Two of these join hinges to a microphone's suspension ring, one for the stand and one for a pop filter. Origin: ring centre at mid-height; X points outward.

- Ring: radius 50 to 57.5, 8 mm high. Two 2.9 mm tapping screws come from inside at Y ±9.7, tips at X 65.2.
- On the X axis the ring has cord hooks above and below: posts 5.5 mm wide up to radius 57.6, heads out to radius 63.5 from Z ±8 outward. A 3 mm cord must pass round the heads.
- Hinge, axis along Y: a tongue of radius 7.2, 5.8 mm thick over its 12 mm friction washers, swinging at least 150°.
- A knob on the -Y side has 16 mm of M5 thread beyond its face; the nut is 8 mm across flats and 4.7 mm thick. Clamping force about 600 N.
- The hinge carries 1 N m.
- Quantity: 40,000 a year.

I work outward from the hooks. They end at 63.5 mm and the cord needs 3 mm, so the fork starts at X 66.5. A 2.3 mm root and a fork radius of 7.7 mm put the pivot at 76.5, with 0.5 mm between tongue and root.

It is moulded in PA6-GF30, pulled along the pivot, with slides for the ring's channel and the fork's gap. The gap is 5.92 mm, so the cheeks close only 0.12 mm before they grip. The M5 nut is pressed into a trap with three crush ribs; its far face is 15.75 mm from the knob's, just within the thread.

A clasp 12 mm high straddles the ring with 2 mm lips. If the screws alone held 1 N m, over the 4 mm to the ring's edge, each would pull 125 N; the lips share that.

The neck is only 7.6 mm high, so the cord passes under the hook's head. It sees about 6 MPa.

The model, in CadQuery:

```python
"""Bracket."""

from math import cos, radians, sqrt, tan
import cadquery as cq

DRAFT = 1
LEAN = tan(radians(DRAFT))
CORD_R = 1.25
GROOVE_R = CORD_R + 0.05
RING_R = 57.5
RING_BORE = 50
RING_H = 8
RING_HOOK = (58.9, 9)
RING_HOOK_W = 5.5
POST_FACE = RING_HOOK[0] - GROOVE_R
RING_SCREW_Y = 9.7
RING_SCREW_X = 52.2
RING_SCREW_L = 13
BRACKET_W, BRACKET_H, BRACKET_R, BRACKET_BORE, BRACKET_EDGE, NECK_H, CORD_WAY = 34, 12, 60, 51.5, 1, 7.6, 12
PIVOT_X = 76.5
FORK_X = 66.5
FORK_R = 7.7
FORK_W = 12.5
TONGUE_T = 5
BOLT_HOLE = 5.3
FRICTION_T = 1
FRICTION_SINK = 0.6
FORK_PLAY = 0.06
FRICTION_SEAT = TONGUE_T / 2 - FRICTION_SINK
NUT_AF, NUT_H, NUT_SEAT, NUT_PLAY, CRUSH_R, CRUSH = 8, 4.7, 4.8, 0.1, 0.5, 0.1
FORK_GAP = 2 * (FRICTION_SEAT + FRICTION_T + FORK_PLAY)


def fork_gap():
    reach = 40
    mouth = (FORK_GAP + reach * LEAN) / 2
    root = mouth - (reach + FORK_R) * tan(radians(DRAFT / 2))
    x0, x1 = PIVOT_X - FORK_R, PIVOT_X + reach
    return (
        cq.Workplane("XY")
        .polyline([(x0, -root), (x1, -mouth), (x1, mouth), (x0, root)])
        .close()
        .extrude(2 * FORK_R, both=True)
    )


def bracket_channel():
    """A close seat on the ring, room for its hook posts and the cord, the neck's hollow and the screws' pilot holes."""
    top, start = RING_H / 2, RING_BORE - 1
    ring = (
        cq.Workplane("XZ")
        .polyline([
            (0, -top - 0.5),
            (RING_R - top * LEAN, -top),
            (RING_R, 0),
            (RING_R - top * LEAN, top),
            (0, top + 0.5),
        ])
        .close()
        .revolve(360, (0, 0, 0), (0, 1, 0))
    )
    posts = (
        cq.Workplane("YZ", origin=(start, 0, 0))
        .rect(RING_HOOK_W + 0.7, 2 * BRACKET_H)
        .extrude(POST_FACE + 0.1 - start, taper=DRAFT)
    )
    cord_z = (NECK_H + BRACKET_H) / 2
    cord = (
        cq.Workplane("YZ", origin=(start, 0, 0))
        .pushPoints([(0, -cord_z), (0, cord_z)])
        .rect(CORD_WAY, BRACKET_H)
        .extrude(BRACKET_R + 0.5 - start, taper=DRAFT)
    )
    hollow = (
        cq.Workplane("YZ", origin=(start, 0, 0))
        .rect(10.5, 4.4)
        .extrude(FORK_X - 1 - start, taper=DRAFT)
    )
    pilots = (
        cq.Workplane("YZ", origin=(RING_R - 3, 0, 0))
        .pushPoints([(-RING_SCREW_Y, 0), (RING_SCREW_Y, 0)])
        .circle(1.2)
        .extrude(RING_SCREW_X + RING_SCREW_L + 0.6 - (RING_R - 3), taper=0.5)
    )
    return ring.union(posts).union(cord).union(hollow).union(pilots)


# clasp that straddles the ring
annulus = (
    cq.Workplane("XY", origin=(0, 0, -10))
    .circle(BRACKET_R)
    .circle(BRACKET_BORE)
    .extrude(20)
)
clasp = (
    cq.Workplane("XZ", origin=(RING_R, 0, 0))
    .rect(30, BRACKET_H)
    .extrude(BRACKET_W / 2, both=True, taper=0.5)
    .intersect(annulus)
    .edges()
    .filter(lambda e: e.Center().x > BRACKET_R - 2 and abs(e.Center().z) > 1)
    .fillet(BRACKET_EDGE)
)

# neck with the screw bosses, low enough for the cord to pass under the hook's lip
BOSS_R = 3.5
slope = (NECK_H / 2 - BOSS_R) / RING_SCREW_Y
rise = sqrt(1 - slope**2)
x0, y0 = NECK_H / 2 * slope, NECK_H / 2 * rise
x1, y1 = RING_SCREW_Y + BOSS_R * slope, BOSS_R * rise
neck = (
    cq.Workplane("YZ", origin=(RING_R - 3, 0, 0))
    .moveTo(-x0, y0)
    .threePointArc((0, NECK_H / 2), (x0, y0))
    .lineTo(x1, y1)
    .threePointArc((RING_SCREW_Y + BOSS_R, 0), (x1, -y1))
    .lineTo(x0, -y0)
    .threePointArc((0, -NECK_H / 2), (-x0, -y0))
    .lineTo(-x1, -y1)
    .threePointArc((-RING_SCREW_Y - BOSS_R, 0), (-x1, y1))
    .close()
    .extrude(FORK_X - RING_R + 3.2)
)

# fork
fork = (
    cq.Workplane("XZ")
    .moveTo(FORK_X, FORK_R)
    .lineTo(PIVOT_X, FORK_R)
    .threePointArc((PIVOT_X + FORK_R, 0), (PIVOT_X, -FORK_R))
    .lineTo(FORK_X, -FORK_R)
    .close()
    .extrude(FORK_W / 2, both=True, taper=DRAFT)
)

far_side = cq.Plane(origin=(PIVOT_X, NUT_SEAT, 0), xDir=(1, 0, 0), normal=(0, 1, 0))

# boss round the nut
boss = cq.Workplane(far_side).circle(6.2).extrude(NUT_H, taper=DRAFT)
bolt_hole = cq.Workplane("XZ", origin=(PIVOT_X, 0, 0)).circle(BOLT_HOLE / 2).extrude(20, both=True)

# nut trap with three crush ribs
trap_af = NUT_AF + 2 * NUT_PLAY
ribs = (
    cq.Workplane(far_side)
    .polarArray(NUT_AF / 2 + CRUSH_R - CRUSH, 90, 360, 3)
    .circle(CRUSH_R)
    .extrude(NUT_H, taper=0.5)
)
nut_trap = (
    cq.Workplane(far_side)
    .polygon(6, trap_af / cos(radians(30)))
    .workplane(offset=NUT_H)
    .polygon(6, (trap_af + 2 * NUT_H * tan(radians(0.5))) / cos(radians(30)))
    .loft(ruled=True)
    .cut(ribs)
)

result = (
    clasp.union(neck)
    .union(fork)
    .cut(fork_gap())
    .union(boss)
    .cut(bolt_hole)
    .cut(nut_trap)
    .cut(bracket_channel())
)
```
